- Body of a small tracked indoor robot; it holds cells and motors and carries the rest. 20 a year.
- Datum: floor, midway between the axles. Axles 19.5 mm high, drives 24 ahead, idlers 24 behind.
- Two gearmotors, 12 x 10 x 24 mm, fitted from above. Faces 35.3 to each side, with two M1.6 threads 9 apart; the last gear is 1.7 behind the face. Screws are M1.6 x 3.
- Idlers: M3 shoulder screws, shoulders starting at 39.4, over 0.5 washers.
- Four AA cells lengthwise, 14.8 apart, changed from below. Contacts add 6.5 to their length; plus buttons stand 1.5 off the end walls. A reversed cell must not connect.
- Door under the cells: it slides forward, and its own four hooks enter the end walls, two in each, 14.8 to each side. They are 4 wide and 1.3 thick, undersides 7.6 high.
- Circuit board, underside 30 high, on six M2.5 threads: 14.8 to each side; 11 ahead, 5 and 34 behind. Two sheets, 4.5 together, lie beneath it, screwed to three more M2.5 threads: 26 to each side, 36 ahead; and one on the centreline, 34 behind.
- Belts start 34.7 to each side.
- Loads: 80 N up on one drive sprocket; 48 N pull on a board thread.

Cells from below, motors from above and axles from the sides meet in one body. At 20 a year I print it in PA12 powder, with every pocket open so that the powder falls out.

- **Width:** the bay takes 4 x 14.8 = 59.2 mm. With 2.4 mm side walls the tub is 64 mm wide and passes between the belts.
- **Motors:** they drop into a channel across the front, with notches for their shafts. The end walls are 1.7 mm thick, so an M1.6 x 3 screw reaches 1.3 mm in and stays 0.4 mm off the last gear. 
- **Height:** the top lies 0.3 mm above the motors, so the sheet over them carries no wheel load.
- **Board:** six 7 mm bosses rise 5.2 mm through the sheets and hold brass inserts. They stand 0.7 mm proud, so the board rests on them alone while the sheets are under 5.2 mm together. Cast acrylic can be thicker than that, so measure both sheets before cutting them.
- **Cells:** 2 mm rails stand 0.5 mm proud of the plus buttons. Only a cell's pip passes their gaps, so a reversed cell stays dead.

CAD program (CadQuery, mm):

```python
"""Chassis tub."""

import math
import cadquery as cq

UP = (True, True, False)
SIDES = (1, -1)  # left, right
WHEELBASE = 48
BELT_T = 2
SPROCKET_R = 17.5
AXLE_Z = SPROCKET_R + BELT_T
DRIVE_Y, IDLER_Y = -WHEELBASE / 2, WHEELBASE / 2
MOTOR_W, MOTOR_H, GEARBOX_L, CAN_L = 12, 10, 9, 15
MOTOR_BOSS_D = 4
MOTOR_FACE_X, MOTOR_WALL, MOTOR_GAP = 35.3, 1.7, 0.3  # its face is screwed to the tub's end wall, which keeps the screws' tips off the gears; the deck clears it
MOTOR_SCREWS = [(s * 4.5, 0) for s in SIDES]
MOTOR_SCREW_HOLE = 1.8
SHOULDER_THREAD = 7
SHOULDER_X = 39.4
WASHER_T = 0.5
IDLER_BOSS_W, IDLER_NUT_X = 9.6, 36.9
CELL_D, CELL_L, CELL_PITCH, CELL_Z = 14.3, 50.3, 14.8, 15
CONTACT_T, CONTACT_H, BUTTON_H, SPRING_H = 0.5, 11, 1, 4.5
CONTACT_W, CONTACT_SLOT = 11.2, 0.8
TAG_W = 2.4
CELL_X = [(k - 1.5) * CELL_PITCH for k in range(4)]
PLUS_AT_REAR, MINUS_AT_REAR = CELL_X[::-2], CELL_X[::2]  # the pack's ends first
RAIL_T, BUTTON_GATE, SPRING_GATE = 2, 6.4, 9  # the rails stand 0.5 proud of the buttons, and only a plus pip passes their gate
SIGN_L, SIGN_W, SIGN_DEEP, SIGN_X, SIGN_Y = 4, 0.9, 0.5, 4, 20.5  # polarity marks in the roof, outboard of each cell's axis: clear of the leads' grooves and the deck's boss
WALL, TUB_W, TUB_BOTTOM, ROOF_T = 2, 64, 6, 2.3
FIT = 0.15  # play on each side of a bought part in a printed pocket
GRIP = 0.03  # interference on each side of a part that is pressed in
MOTOR_FLOOR = AXLE_Z - MOTOR_H / 2
TUB_TOP = MOTOR_FLOOR + MOTOR_H + MOTOR_GAP
ROOF_Z = TUB_TOP - ROOF_T
CHANNEL_W = MOTOR_W + 2 * FIT + 2 * WALL
CHANNEL_X = MOTOR_FACE_X + MOTOR_WALL
BAY_W = 4 * CELL_PITCH
BAY_L = 2 * CONTACT_T + BUTTON_H + CELL_L + SPRING_H
BAY_FRONT = DRIVE_Y + CHANNEL_W / 2
BAY_REAR = BAY_FRONT + BAY_L
BAY_Y = BAY_FRONT + BAY_L / 2
TUB_REAR = BAY_REAR + WALL
SADDLE_Y = (BAY_Y - 16, BAY_Y + 16)
EAR_X, EAR_Y, EAR_R, EAR_T = 26, -36, 4.5, 5
EARS = [(s * EAR_X, EAR_Y) for s in SIDES]
STACK_FRONT, STACK_MIDDLE, STACK_REAR = ([(s * CELL_PITCH, y) for s in SIDES] for y in (-11, 5, 34))
FOOT_SCREWS = STACK_FRONT + STACK_MIDDLE
STACK = FOOT_SCREWS + STACK_REAR
BOSS_D = 7
DECK_SCREW = (0, STACK_REAR[0][1])
INSERT_D, INSERT_L = 3.5, 4  # M2.5
SCREW_HOLE = 2.8  # clearance for M2.5
WELL_Z, WELL_W, WELL_L, FUSE_WELL = 21.2, 6, 5, (21, 3.2)  # room to solder the leads and the fuse to the tags
GROOVE_W, GROOVE_DEEP, GROOVE_R, GROOVE_X = 1.6, 1.5, 4.5, 0.7  # the battery leads lie in the roof, shut in by the deck
HOOK_W = 4
HOOK_Z = 7.6
HOOK_T = 1.3
LEAD_IN = 0.5
HOOK_PLAY = 0.2
DECK_T, PLATE_T = 1.5, 3
DECK_TOP = TUB_TOP + DECK_T
PLATE_TOP = DECK_TOP + PLATE_T
BOARD_T = 1.6
STANDOFF_STUD = 6
DRIVER_GAP = 0.7  # the board seats on the bosses alone, clear of the two sheets as long as they are under 5.2 thick together
DRIVER_Z = PLATE_TOP + DRIVER_GAP
NUT = {1.6: (3.2, 1.3), 2.5: (5, 2), 3: (5.5, 2.4)}
LOCK_NUT_H = {2.5: 2.75, 3: 4}


def outboard(side, x, y):
    """A place on an axle, with z pointing out of that side and y up."""
    return cq.Plane(origin=(side * x, y, AXLE_Z), xDir=(0, side, 0), normal=(side, 0, 0))


def insert_holes(places, z, depth):
    """Holes for M2.5 heat-set inserts, with room for the screws' ends below."""
    r = INSERT_D / 2 - GRIP
    hole = (
        cq.Workplane("XZ")
        .polyline([
            (0, 0),
            (INSERT_D / 2 + 0.3, 0),
            (r, -0.3),
            (r, -INSERT_L - 0.3),
            (SCREW_HOLE / 2, -INSERT_L - 0.3),
            (SCREW_HOLE / 2, -depth),
            (0, -depth),
        ])
        .close()
        .revolve(360, (0, 0, 0), (0, 1, 0))
        .val()
    )
    return cq.Workplane(origin=(0, 0, z)).pushPoints(places).eachpoint(lambda loc: hole.moved(loc), True)


def groove(side):
    """A battery lead's way, from its tag to the room between the motors."""
    x0, x1, y = side * CELL_X[-1], side * GROOVE_X, SADDLE_Y[1]
    return (
        cq.Workplane(origin=(0, 0, TUB_TOP - GROOVE_DEEP))
        .moveTo(x0, BAY_REAR - 2)
        .lineTo(x0, y + GROOVE_R)
        .tangentArcPoint((x0 - side * GROOVE_R, y), relative=False)
        .lineTo(x1 + side * GROOVE_R, y)
        .tangentArcPoint((x1, y - GROOVE_R), relative=False)
        .lineTo(x1, BAY_FRONT - WALL - 1)
        .offset2D(GROOVE_W / 2)
        .extrude(GROOVE_DEEP)
    )


def saddle(width, depth, length, y):
    cells = (
        cq.Workplane("XZ", origin=(0, y, 0))
        .pushPoints([(x, CELL_Z) for x in CELL_X])
        .circle(CELL_D / 2 + FIT)
        .extrude(length, both=True)
    )
    return cq.Workplane(origin=(0, y, ROOF_Z - depth)).box(width, length, depth, centered=UP).cut(cells)


plates = [(s * CELL_PITCH, BAY_FRONT, 1, CELL_PITCH + CONTACT_W) for s in SIDES] + [(x, BAY_REAR, -1, CONTACT_W) for x in CELL_X]
pluses = [(x, 1) for x in PLUS_AT_REAR] + [(x, -1) for x in MINUS_AT_REAR]  # each cell, and the way that its plus end points
hook_slots = [(s * CELL_PITCH, y, HOOK_Z + HOOK_T / 2) for s in SIDES for y in (BAY_FRONT, TUB_REAR)]

tub = (
    cq.Workplane(origin=(0, BAY_Y, TUB_BOTTOM))
    .box(TUB_W, BAY_L + 2 * WALL, TUB_TOP - TUB_BOTTOM, centered=UP)
    .edges("|Z")
    .fillet(1)
)
channel = (  # motor channel
    cq.Workplane(origin=(0, DRIVE_Y, MOTOR_FLOOR - WALL))
    .box(2 * CHANNEL_X, CHANNEL_W, TUB_TOP - MOTOR_FLOOR + WALL, centered=UP)
    .edges("|Z")
    .fillet(1)
)
ears = (  # ears for the front screws
    cq.Workplane(origin=(0, 0, TUB_TOP))
    .pushPoints([(x, y + EAR_R / 2) for x, y in EARS])
    .slot2D(3 * EAR_R, 2 * EAR_R, 90)
    .extrude(-EAR_T)
)
idler_bosses = cq.Workplane(origin=(0, IDLER_Y, AXLE_Z)).box(2 * (SHOULDER_X - WASHER_T), IDLER_BOSS_W, 2 * (TUB_TOP - AXLE_Z))
stack_bosses = (
    cq.Workplane(origin=(0, 0, TUB_TOP))
    .pushPoints(STACK)
    .circle(BOSS_D / 2)
    .extrude(DRIVER_Z - TUB_TOP)
    .edges(">Z")
    .chamfer(LEAD_IN)
)
tub = tub.union(channel).union(ears).union(idler_bosses).union(stack_bosses)

# battery bay, open below
tub = tub.cut(cq.Workplane(origin=(0, BAY_Y, 0)).box(BAY_W, BAY_L, ROOF_Z, centered=UP))
for y in SADDLE_Y:
    tub = tub.union(saddle(BAY_W, 4.5, WALL, y))
tub = tub.union(saddle(CELL_PITCH, ROOF_T, BOSS_D, DECK_SCREW[1]))  # boss for the deck's insert, between the middle cells
for y in (BAY_FRONT + RAIL_T / 2, BAY_REAR - RAIL_T / 2):  # rails for the contacts
    tub = tub.union(
        cq.Workplane(origin=(0, y, CELL_Z - CONTACT_H / 2)).box(BAY_W, RAIL_T, ROOF_Z - CELL_Z + CONTACT_H / 2, centered=UP)
    )
for x, y, way, width in plates:
    tub = tub.cut(cq.Workplane(origin=(x, y + way * CONTACT_SLOT / 2, CELL_Z)).box(width + 2 * FIT, CONTACT_SLOT, CONTACT_H))
for x, way in pluses:
    for end, gate in ((way, BUTTON_GATE), (-way, SPRING_GATE)):
        tub = tub.cut(cq.Workplane(origin=(x, BAY_Y + end * (BAY_L - RAIL_T) / 2, CELL_Z)).box(gate, RAIL_T, CONTACT_H))

# polarity marks
roof = cq.Workplane(origin=(0, 0, ROOF_Z))
tub = tub.cut(
    roof.pushPoints([(x + math.copysign(SIGN_X, x), BAY_Y + s * SIGN_Y) for x in CELL_X for s in SIDES])
    .rect(SIGN_W, SIGN_L)
    .extrude(SIGN_DEEP)
)
roof = cq.Workplane(origin=(0, 0, ROOF_Z))
tub = tub.cut(
    roof.pushPoints([(x + math.copysign(SIGN_X, x), BAY_Y + way * SIGN_Y) for x, way in pluses])
    .rect(SIGN_L, SIGN_W)
    .extrude(SIGN_DEEP)
)
# windows over the cells
roof = cq.Workplane(origin=(0, 0, ROOF_Z))
tub = tub.cut(roof.pushPoints([(x, BAY_Y) for x in CELL_X]).slot2D(26, 5, 90).extrude(ROOF_T))

for place in hook_slots:  # slots for the door's hooks, flared at their mouths
    slot = cq.Workplane("XZ", origin=place).rect(HOOK_W + 2 * HOOK_PLAY, HOOK_T + 2 * HOOK_PLAY).extrude(WALL)
    flare = (
        cq.Workplane("XZ", origin=place)
        .rect(HOOK_W + 2 * (HOOK_PLAY + LEAD_IN), HOOK_T + 2 * (HOOK_PLAY + LEAD_IN))
        .extrude(LEAD_IN, taper=45)
    )
    tub = tub.cut(slot).cut(flare)

# ways for the solder tags
tub = tub.cut(
    cq.Workplane(origin=(0, 0, CELL_Z))
    .pushPoints([(x, BAY_REAR - CONTACT_SLOT / 2) for x in CELL_X])
    .rect(TAG_W + 1, CONTACT_SLOT)
    .extrude(TUB_TOP - CELL_Z)
)
for x, (width, length) in [(x, (WELL_W, WELL_L)) for x in CELL_X[::3]] + [(0, FUSE_WELL)]:
    tub = tub.cut(cq.Workplane(origin=(x, BAY_REAR - length / 2, WELL_Z)).box(width, length, TUB_TOP - WELL_Z, centered=UP))
for side in SIDES:
    tub = tub.cut(groove(side))

# motor pocket: N20 gearbox, 12 x 10
pocket_y = MOTOR_W / 2 + FIT
tub = tub.cut(
    cq.Workplane("YZ")
    .polyline([
        (DRIVE_Y - pocket_y, MOTOR_FLOOR),
        (DRIVE_Y + pocket_y, MOTOR_FLOOR),
        (DRIVE_Y + pocket_y, TUB_TOP - LEAD_IN),
        (DRIVE_Y + pocket_y + LEAD_IN, TUB_TOP),
        (DRIVE_Y - pocket_y - LEAD_IN, TUB_TOP),
        (DRIVE_Y - pocket_y, TUB_TOP - LEAD_IN),
    ])
    .close()
    .extrude(MOTOR_FACE_X, both=True)
)
# notches for the shafts, and holes for the motors' screws
tub = tub.cut(
    cq.Workplane("YZ")
    .pushPoints([(DRIVE_Y, AXLE_Z + MOTOR_H / 2)])
    .slot2D(MOTOR_H + MOTOR_BOSS_D + 2 * FIT, MOTOR_BOSS_D + 2 * FIT, 90)
    .extrude(CHANNEL_X, both=True)
)
tub = tub.cut(
    cq.Workplane("YZ")
    .pushPoints([(DRIVE_Y + u, AXLE_Z) for u, _ in MOTOR_SCREWS])
    .circle(MOTOR_SCREW_HOLE / 2)
    .extrude(CHANNEL_X, both=True)
)
for s in SIDES:  # stops behind the motors
    tub = tub.union(
        cq.Workplane(origin=(s * (MOTOR_FACE_X - GEARBOX_L - CAN_L - FIT - WALL / 2), DRIVE_Y, MOTOR_FLOOR))
        .box(WALL, MOTOR_W + 2 * FIT, 2.2, centered=UP)
    )

tub = tub.cut(insert_holes(STACK, DRIVER_Z, STANDOFF_STUD - BOARD_T + 1))
tub = tub.cut(insert_holes([*EARS, DECK_SCREW], TUB_TOP, EAR_T))
nut_r = NUT[3][0] / 2 + FIT
for side in SIDES:
    thread = cq.Workplane(outboard(side, SHOULDER_X, IDLER_Y)).circle(1.6).extrude(-(SHOULDER_THREAD + 1))
    nut = (  # the nut drops in from above
        cq.Workplane(outboard(side, IDLER_NUT_X, IDLER_Y))
        .polyline([
            (nut_r, MOTOR_H),
            (-nut_r, MOTOR_H),
            (-nut_r, -nut_r * math.tan(math.radians(30))),
            (0, -nut_r / math.cos(math.radians(30))),
            (nut_r, -nut_r * math.tan(math.radians(30))),
        ])
        .close()
        .extrude(-LOCK_NUT_H[3] - 2 * FIT)
    )
    tub = tub.cut(thread).cut(nut)

result = tub
```
